Touch cover for the outgoing terminals of a three-pole isolator, 400 V. One per cabinet, 600 a year.

Take the isolator's centre as datum, x across, y down toward the terminals, z out from its mounting plate. The isolator's moulded body is 88 high and ends at y 60. Its front has holes for 4.2 tapping screws at x ±70, y 53. Three copper terminals, 38.1 wide, stand at x 0 and ±70. They run from the body to y 102, between z 39 and 49, and their bolt heads rise to z 59. Busbars, 9.5 thick, lap behind them and leave downward, so that side must stay open. The nuts on the busbars' rear faces and the ends of the bolts are live too and reach back to z 21. A crank mechanism starts at x 125.

Hands may come from the front and from both sides. Keep at least 5.5 mm from live copper. The joints should be visible without removing the cover. It must not feed a fire.

Clear V0 polycarbonate insulates and lets the joints be inspected. The cover is a 2 mm sheet, die-cut flat and then bent along two lines, so it needs no mould.

The front panel lies on the isolator's face at z 88 and covers y 61 to 104, just past the terminals' ends. It stays 29 mm in front of the bolt heads. Two sides are bent back 85 mm and reach z 5, 16 mm behind the bolt ends and 5 mm clear of the mounting plate. Sides of 55 mm would cover the terminals, whose rear faces are at z 39, but would end at z 35, 14 mm short of the bolt ends. The rear half of the busbars, from z 30 to 35, would stay uncovered, and so would the nuts and bolt ends behind them, back to z 21. A finger from the side could touch this live metal. The sides stand at x ±104, which leaves 13 mm to the outer copper and 21 to the crank mechanism. The lower side is open for the busbars.

Two ears, 40 wide, reach up over the isolator's front and take the screws in 4.5 holes. All fixings are therefore in the moulding, away from live metal.

The part in OpenSCAD (millimetres):

```openscad
// Load shroud.

$fn = 96;

CLEAR_M4 = 4.5;  // clearance hole
POLE_PITCH = 70;
SHELL_Y = 60;
END_WALL = 14;
NOTCH_Y = SHELL_Y - END_WALL / 2;
TERMINAL_END = 102;
SHROUD_X = 104;
SHROUD_T = 2;
SHROUD_H = 85;  // the sides reach behind the live bolt ends

near = SHELL_Y + 1;
far = TERMINAL_END + 2;
ear_w = 40;
eps = 0.01;

// A section with its two upper corners rounded about the bend centres.
module bend_outline(r, bottom) {
    x = SHROUD_X - 2 * SHROUD_T;
    hull() {
        for (s = [-1, 1])
            translate([s * x, -2 * SHROUD_T])
                circle(r);
        translate([-x - r, bottom])
            square([2 * (x + r), 1]);
    }
}

// A sheet with its outer face on z = 0 and a flange down each side.
module pan() {
    translate([0, far, 0])
        rotate([90, 0, 0])
            linear_extrude(far - near)
                difference() {
                    bend_outline(2 * SHROUD_T, -SHROUD_H);
                    bend_outline(SHROUD_T, -SHROUD_H - eps);
                }
}

// A mounting ear that runs into the edge of the sheet.
module ear() {
    y0 = 2 * NOTCH_Y - near;
    translate([-ear_w / 2, y0, -SHROUD_T])
        cube([ear_w, near - y0 + SHROUD_T, SHROUD_T]);
}

difference() {
    union() {
        pan();
        for (s = [-1, 1])
            translate([s * POLE_PITCH, 0, 0])
                ear();
    }
    for (s = [-1, 1])
        translate([s * POLE_PITCH, NOTCH_Y, -SHROUD_T - eps])
            cylinder(d = CLEAR_M4, h = SHROUD_T + 2 * eps);
}
```
